Inside the control console, an oil feed valve hangs from the desk beside the push buttons. Design the partition that keeps leaking oil from the buttons and wiring.

Widths count leftward from the right wall's inside, depths forward from the rear wall's inside, heights from the workshop floor, in mm.

- Valve (right) and buttons (left) lift out through two desk windows. The strip between these spans widths 161 to 166.
- Two 12 mm hoses leave the valve leftward, below height 580, and pass the rear wall at widths 298 to 338, heights 505 to 541. Button wiring hangs down to 600.
- The oil tray's left wall, widths 344 to 346, ends at height 586.
- The front is at depth 181 up to height 592, where a 2 mm ledge leads out to 190.
- The desk's underside is at height 717 to depth 23, then falls at 26°.

400 a year.

The hoses go out on the left, under the buttons, so the partition needs a roof over them as well as a wall beside the valve. One 2 mm DC01 sheet, laser-cut and folded once, makes both. The fold saves a seam where roof and wall meet; the other edges are seal-welded into the console.

- **Roof.** It is 184 mm wide and 181 mm deep, with its underside at 586. It rests on the tray's left wall, above the hoses and below the wiring.
- **Wall at widths 162 to 164.** It meets the desk on the 5 mm strip between the windows, 1 mm from the valve's and 2 mm from the buttons', so both still lift out.
- **Top edge.** It follows the desk, level at the rear and then falling at 26°, and stays up to 0.3 mm below it for the weld.
- **Step in front.** Above the ledge the wall runs on from depth 181 to 190. Without that, a 9 mm slot would join the two rooms.

The model, in FreeCAD:

```python
"""Oil partition.

x runs right and is -338 at the right wall's inside; y runs back and is -172 at the rear wall's inside; z is the height from the floor.
"""

import math
import FreeCAD as App
import Part
from FreeCAD import Vector

RIGHT = Vector(1, 0, 0)
BACK = Vector(0, 1, 0)
WELD_GAP = 0.3
CONSOLE_Y = (-340, -170)
CONSOLE_Z = (62, 719)
SKIN = 2
DESK_Y, DESK_ANGLE, BAND_Z = (-364, -195), 26, 592
DESK_LOW = CONSOLE_Z[1] - (DESK_Y[1] - DESK_Y[0]) * math.tan(math.radians(DESK_ANGLE))
DOOR_Y = (-355, -342.5)
OIL_ROOM_X = (-684, -500)
OIL_ROOM_Z = (497, 586)


def outlined(axis, level, outline):
    """A face of corners (u, v) or (u, v, radius)."""
    points = [Vector(level, c[0], c[1]) if axis == "x" else Vector(c[0], level, c[1]) for c in outline]
    starts, ends, arcs = [], [], []
    for i, (point, corner) in enumerate(zip(points, outline)):
        if len(corner) == 2:
            starts.append(point)
            ends.append(point)
            arcs.append(None)
            continue
        radius = corner[2]
        before = (point - points[i - 1]).normalize()
        after = (points(i + 1) if callable(points) else points[(i + 1) % len(points)]) - point
        after.normalize()
        half = before.getAngle(after) / 2
        start = point - before * (radius * math.tan(half))
        end = point + after * (radius * math.tan(half))
        middle = point + (after - before).normalize() * (radius / math.cos(half) - radius)
        starts.append(start)
        ends.append(end)
        arcs.append(Part.Arc(start, middle, end).toShape())
    edges = []
    for i, arc in enumerate(arcs):
        edges.append(Part.LineSegment(ends[i - 1], starts[i]).toShape())
        if arc:
            edges.append(arc)
    return Part.Face(Part.Wire(edges))


def slab(axis, outline, span):
    """An outline, seen along the axis and extruded over the span."""
    way = {"x": RIGHT, "y": BACK}[axis]
    return outlined(axis, span[0], outline).extrude(way * (span[1] - span[0]))


def bend_radius(thick):
    return thick * (1.25 if thick >= 3 else 1)


OIL_ROOM_Y = (DOOR_Y[0] + SKIN, CONSOLE_Y[1] - SKIN)

(left, right), (_, low), (front, back), nose, under = OIL_ROOM_X, OIL_ROOM_Z, OIL_ROOM_Y, DESK_Y[0] + SKIN, SKIN + WELD_GAP
top, nose_top, step = CONSOLE_Z[1] - under, DESK_LOW + SKIN * math.tan(math.radians(DESK_ANGLE)) - under, BAND_Z + under
radius = bend_radius(SKIN)
sheet = slab("y", [(left, low), (right, low, radius + SKIN), (right, top), (right - SKIN, top), (right - SKIN, low + SKIN, radius), (left, low + SKIN)], (nose, back))
side = slab("x", [(back, low), (back, top), (DESK_Y[1], top, 3), (nose, nose_top, 3), (nose, step), (front, step), (front, low)], OIL_ROOM_X)

result = sheet.common(side).removeSplitter()
Part.show(result)
```
